Panels 24 mm thick meet edge to edge in an extending tabletop and must finish level. Each joint needs pins that stay in one panel and find their holes in the other as the panels are pushed together by hand. A table uses eight, so order for 480 a year.

Take the joint plane as datum. Both panels have holes 10 mm in diameter and 22 mm deep, square to the edge at mid-thickness. As they approach, the panels may be out of line by up to 2 mm. When someone leans on one side of the joint, a pin can see 375 N across it. The room is heated, and the joint is opened perhaps a dozen times a year.

The tip decides whether this works. It is 6 mm in diameter in a 10 mm hole, so it still enters when the panels are 2 mm out of line. A 12 mm long taper then lifts them level.

Behind the taper come 8 mm of plain pin at 9.6 mm diameter. That leaves 0.2 mm all round: loose enough to slide on a damp day, close enough that the panels feel level. The pin stands 20 mm out and so stops 2 mm short of the hole's floor.

The glued end is 22 mm long and 9.9 mm in diameter, with room for a film of glue. A short cone joins the two diameters just inside the joint.

Beech is hard and tough enough: 375 N over 72 mm² is 5 MPa of shear. The pins are turned from dowel rod, which puts the grain along the axis.

The model, in FreeCAD:

```python
"""Alignment pin."""

import FreeCAD as App
import Part
from FreeCAD import Vector

PIN_D = 10
PIN_IN = 22
PIN_OUT = 20
PIN_TAPER = 12
PIN_TIP = 6
PIN_PLAY = 0.4
GLUE_PLAY = 0.1


def pin_outline():
    """As (radius, z), from the tip to the glued end; z = 0 is the joint plane."""
    glued, free = (PIN_D - GLUE_PLAY) / 2, (PIN_D - PIN_PLAY) / 2
    return [(PIN_TIP / 2, PIN_OUT), (free, PIN_OUT - PIN_TAPER), (free, 0), (glued, -1), (glued, -PIN_IN)]


points = [(0, PIN_OUT), *pin_outline(), (0, -PIN_IN), (0, PIN_OUT)]
profile = Part.Face(Part.makePolygon([Vector(r, 0, z) for r, z in points]))
result = profile.revolve(Vector(0, 0, 0), Vector(0, 0, 1), 360)
Part.show(result)
```
